Each finger actuator of a training glove starts at this part, which anchors a PVC bellows and feeds it with air at −65 to +110 kPa. Take the datum on the bellows' axis where its first fold begins. From there its neck runs up to 4 mm back, 10 mm across and narrowing by 3° a side. A soft air tube, 6 mm outside and 4 mm inside, arrives from behind on the same axis. Below is a sewn-on foot of soft TPU with a slot 12.2 mm long and 9 mm wide, centred 8.1 mm back. Its top lies 9 mm under the axis, and the slot widens to 10.4 mm from 10.6 mm under. At the slot's middle the cloth lies 13 mm under the axis, and it slopes by 7° lengthwise. The bellows pushes back with 13 N. Neighbouring axes are 20 mm apart, and the hand may knock against tables. Output is 500,000 a year.

Neck, tube and foot meet in one piece here, so I mould it in ABS, which takes solvent cement and is stiff enough for catches.

In front is a plain conical socket with 0.15 mm of play for cement; the neck's end stops on its floor, 3.8 mm in, just before the first fold would meet its face. Behind is a 4.9 mm barb, which stretches the 4 mm tube by about a fifth. A 2.2 mm bore through the barb opens to 4 mm and more toward the bellows.

The thrust acts about 13 mm above the cloth and tips the block with 0.17 N m. Two legs, 12 mm long and with 0.7 mm catches, spread this along the foot's slot. They are 8.8 mm wide outside, 0.1 mm a side less than the slot.

A 2 mm guard, 17 mm wide, passes over the air pipe and takes knocks in its place. It is open at the sides, so two mould jaws can shape the room under it. A slot under the socket keeps that wall from becoming thick.

The model, in CadQuery:

```python
"""Root block. Anchors the first bellows and feeds it: a socket for its neck, a barb behind, a guard over the top, and a sole with long legs.
The origin is on the bellows' axis, 4.1 mm behind the start of its first fold; y runs toward the bellows, and z away from the cloth."""

import math
import cadquery as cq

DRAFT = 1
STEP = 14
NECK_D, NECK_L, NECK_TAPER = 10, 4.1, math.tan(math.radians(3))  # a neck's outside is a cone, which seats in its socket
BOND = 0.15  # play of a cemented seat
LEAD_IN = 0.3
CLIP_W = 13
CLIP_L = 7.6
CLIP_TOP = 6.5
CLIP_BOTTOM = -9.5
LEGS_IN, LEGS_W, LEG_END, CATCH, CATCH_Z = 6, 8.8, -12.6, 0.7, -11.1  # the two barbed legs that sit in a foot
ANCHOR_LEG_L = 12
ROOT_W, ROOT_BACK, ROOT_TOP, ROOT_WALL, ROOT_PIPE_D = 17, 12, 10, 2, 7
ROOT_SHIFT = 4  # sets the legs back, toward the wrist
LEGS_Y = -ROOT_SHIFT * math.cos(math.radians(STEP / 2))
LEGS_Z = ROOT_SHIFT * math.sin(math.radians(STEP / 2))
BARB_D, BARB_NECK, BARB_TIP, BARB_L, BARB_BORE = 4.9, 4.3, 3.8, 6.5, 2.2


def barb_outline(start, length):
    """Radius and place of a hose barb's outline, from its root to its tip."""
    tip = start + length
    return [(BARB_D / 2, start), (BARB_D / 2, tip - 4.4), (BARB_NECK / 2, tip - 4), (BARB_NECK / 2, tip - 2.6), (BARB_D / 2, tip - 2.4), (BARB_TIP / 2, tip)]


def spun(outline):
    """A solid of revolution about Y from (radius, y) points; it is closed to the axis at both ends."""
    points = [(0, outline[0][1]), *outline, (0, outline[-1][1])]
    return cq.Workplane("XY").polyline(points).close().revolve(360, (0, 0, 0), (0, 1, 0))


def barb(length=BARB_L):
    return spun(barb_outline(0, length))


def legs():
    """Two legs, each with a square catch and a lead-in."""
    inner, outer = LEGS_IN / 2, LEGS_W / 2
    plane = cq.Plane(origin=(0, LEGS_Y - ANCHOR_LEG_L / 2, LEGS_Z), xDir=(-1, 0, 0), normal=(0, 1, 0))
    shank = (
        cq.Workplane(plane)
        .moveTo(inner, LEG_END)
        .rect(outer - inner, CLIP_BOTTOM + 0.5 - LEG_END, centered=False)
        .extrude(ANCHOR_LEG_L, taper=DRAFT / 2)
    )
    catch = (
        cq.Workplane(plane)
        .polyline([(inner, LEG_END), (outer, LEG_END), (outer + CATCH, CATCH_Z - 0.3), (outer + CATCH, CATCH_Z), (inner, CATCH_Z)])
        .close()
        .extrude(ANCHOR_LEG_L, taper=DRAFT / 2)
    )
    return shank.union(catch).mirror("YZ", union=True)


def neck_socket(floor=0.0):
    """The plain cone that takes a neck from +Y, with a lead-in. The neck's end stops on its floor."""
    r, mouth = lambda s: (NECK_D + BOND) / 2 - (NECK_L - s) * NECK_TAPER, CLIP_L / 2
    return spun([(r(floor), floor), (r(mouth - LEAD_IN), mouth - LEAD_IN), (r(mouth) + LEAD_IN, mouth)])


def clip_core():
    """A slot that cores out the block under its socket"""
    return (
        cq.Workplane("XZ", origin=(0, CLIP_L / 2, 0))
        .center(0, (CLIP_BOTTOM - NECK_D / 2) / 2)
        .slot2D(CLIP_W - 3, 1.6)
        .extrude(CLIP_L / 2, taper=DRAFT)
    )


front, back, sole = CLIP_L / 2, -ROOT_BACK, CLIP_BOTTOM + LEGS_Z
round_r = 1.5

# half of the socket block and its sole
body = (
    cq.Workplane("YZ")
    .moveTo(-1, sole)
    .rect(front + 1, CLIP_TOP - sole, centered=False)
    .extrude(CLIP_W / 2, taper=DRAFT)
)
floor_plate = (
    cq.Workplane("YZ")
    .moveTo(back, sole)
    .rect(front - back, ROOT_WALL, centered=False)
    .extrude(CLIP_W / 2, taper=DRAFT)
)

# half of the guard: its roof, back wall and front lip
roof = (
    cq.Workplane("YZ")
    .moveTo(back, ROOT_TOP - ROOT_WALL)
    .lineTo(front, ROOT_TOP - ROOT_WALL)
    .lineTo(front, ROOT_TOP - round_r)
    .tangentArcPoint((-round_r, round_r))
    .lineTo(back + round_r, ROOT_TOP)
    .tangentArcPoint((-round_r, -round_r))
    .close()
    .extrude(ROOT_W / 2, taper=DRAFT)
)
back_wall = (
    cq.Workplane("YZ")
    .moveTo(back, sole)
    .rect(ROOT_WALL, ROOT_TOP - round_r - sole, centered=False)
    .extrude(ROOT_W / 2, taper=DRAFT)
)
lip = (
    cq.Workplane("YZ")
    .moveTo(front - ROOT_WALL, CLIP_TOP - 1)
    .rect(ROOT_WALL, ROOT_TOP - round_r - (CLIP_TOP - 1), centered=False)
    .extrude(ROOT_W / 2, taper=DRAFT)
)

block = (
    body.union(floor_plate)
    .union(roof.union(back_wall).union(lip))
    .mirror("YZ", union=True)
    .union(legs())
    .union(spun([(ROOT_PIPE_D / 2, back + 1), (ROOT_PIPE_D / 2, 0)]))
    .union(barb(BARB_L + 0.5).rotate((0, 0, 0), (0, 0, 1), 180).translate((0, back + 0.5, 0)))
    .cut(neck_socket())
    .cut(clip_core())
    .cut(spun([(BARB_BORE / 2 + 0.08, back - BARB_L), (BARB_BORE / 2, back + 1), (2, back + 3), (2.1, front)]))
)

result = block
```
